Each pole of our breaker has eight live copper fingers, and behind each finger two small steel springs in an insulating carrier. Current must not pass through the springs, and the arc's hot gas must stay out of their pockets. We want one thin barrier a pole between fingers and springs, 12,000 a year.

Sizes are from the middle of the row. The fingers are 5 mm wide at a pitch of 7.5. Between them, and outside the last ones, stand nine fins of the carrier at the same pitch, 2 mm thick and 16 high. They reach 3.5 mm past the barrier's place when the contacts are open. The springs are 5.6 in diameter and sit at two heights, 4 above and 5 below the fins' middle. Their pockets open in a flat face of the carrier, 8.25 mm behind the barrier when the contacts are open. This face ends 10 above the fins' middle, at the carrier's top, which is 14 deep.

Each spring presses through the barrier with up to 43 N. On closing, the fingers rock by 9°, the middle two ahead of the others. No more than 0.3 mm of thickness is available.

The barrier has to insulate, stand heat and bend with the fingers, which aramid paper does at 0.25 mm. It is die cut from sheet, as it has only an outline, slots and slits, and the same stroke creases it for its flap.

It measures 57.5 x 24 behind the fingers, and 57.5 x 36 flat, with its flap. The width equals the row of fingers, 7 x 7.5 + 5, and ends 0.25 mm short of the outermost fins. Seven slots let the inner fins through, and these hold the paper in place without glue.

The slots are 2.3 wide for fins of 2. They leave strips of 7.5 − 2.3 = 5.2 mm, 5.1 at the ends, one behind each finger, which can tilt separately when the middle two fingers move first. At 19 mm the slots are 1.5 longer than the fins at each end, so that the paper can follow the 9° without catching. Below, a band of 2.5 mm joins the strips. Above, each slot runs on as a slit to the end of the flap, as a folded band would be too stiff to let them tilt separately.

A flat paper screens the pockets only from the front: above, it leaves the 8.25 mm between paper and carrier open along the whole row. The upper edge therefore has a flap 12 mm long, folded back over the carrier's top. The edge stands 2 mm above the carrier, so the flap bridges √(8.25² + 2²) = 8.5 mm and lies on the top with the other 3.5. The edge is 35 mm above the fingers' pivot, so on closing the flap slides about 35 x sin 9° = 5.5 mm further, to 9 of the top's 14 mm. The flap doesn't close the row's two ends. There the outermost fins stop 2 mm below the carrier's top and 6 above the cheeks that flank the fingers' pivots, which leaves (2 + 6) x 8.25 = 66 mm² open at each end. No slot has to clear these two fins, so the carrier's designer is asked to make them 24 high, from the cheeks to its top. Over each of them the flap's slope then leaves 2 x 8.25/2 = 8 mm² open. A little gas will still leak through the slots, which leave 2.3 x 19 − 2 x 16 = 12 mm² open round each fin, and under the paper's lower edge, where 2 x 2.5 = 5 mm² are open between each two fingers.

A spring's end of 0.9 mm wire, 4.7 in mean diameter, presses with 43/(π x 4.7 x 0.9) = 3 MPa.

The model, in OpenSCAD, with the flap folded as it lies when the contacts are open:

```openscad
// Spring shield. Insulating paper between the fingers and their springs, threaded on the carrier's comb; it screens the spring pockets from gas that comes between the fingers, and its flap from gas that comes over the carrier's top.
// x is from the middle of the row; y is the height in the breaker, where the fins' middle is at 201; z is from the fingers toward the carrier.

$fn = 96;

function row(count, pitch, middle = 0) =
    [for (k = [0 : count - 1]) middle + (k - (count - 1) / 2) * pitch];

function about(middle, width) = [middle - width / 2, middle + width / 2];

function grown(span, by) = [span[0] - by, span[1] + by];

FINGERS = row(8, 7.5);
FINGER_T = 5;
FINGER_PITCH = FINGERS[1] - FINGERS[0];
FINS = row(len(FINGERS) + 1, FINGER_PITCH);
FIN_T = 2;
FIN_Z = [193, 209];
SHIELD_T = 0.25;
SHIELD_Z = grown(FIN_Z, 4);
CARRIER_TOP = 211;
CARRIER_FACE = SHIELD_T + 8.25;  // from the fingers, with the contacts open
FLAP_REST = 3.5;  // what lies on the carrier's top, of the flap's 12
SLIT_W = 0.1;  // a plain cut of the die

// A rectangle with rounded corners, from its two spans.
module box(u, v, radius) {
    offset(r = radius)
        offset(delta = -radius)
            translate([u[0], v[0]])
                square([u[1] - u[0], v[1] - v[0]]);
}

// The front view, with slots and slits, cut to the side view, with the folded flap.
intersection() {
    linear_extrude(height = 2 * (CARRIER_FACE + FLAP_REST + 1), center = true)
        difference() {
            box(grown([FINGERS[0], FINGERS[len(FINGERS) - 1]], FINGER_T / 2), [SHIELD_Z[0], SHIELD_Z[1] + 2], radius = 1);
            for (i = [1 : len(FINS) - 2]) {
                box(about(FINS[i], FIN_T + 0.3), grown(FIN_Z, 1.5), radius = 0.3);
                translate([FINS[i] - SLIT_W / 2, FIN_Z[1]])
                    square([SLIT_W, 10]);
            }
        }
    rotate([90, 0, 90])
        linear_extrude(height = 100, center = true)
            polygon([
                [SHIELD_Z[0] - 1, 0],
                [SHIELD_Z[1], 0],
                [SHIELD_Z[1], SHIELD_T],
                [CARRIER_TOP + SHIELD_T, CARRIER_FACE],
                [CARRIER_TOP + SHIELD_T, CARRIER_FACE + FLAP_REST],
                [CARRIER_TOP, CARRIER_FACE + FLAP_REST],
                [CARRIER_TOP, CARRIER_FACE],
                [SHIELD_Z[1] - SHIELD_T, SHIELD_T],
                [SHIELD_Z[0] - 1, SHIELD_T]
            ]);
}
```
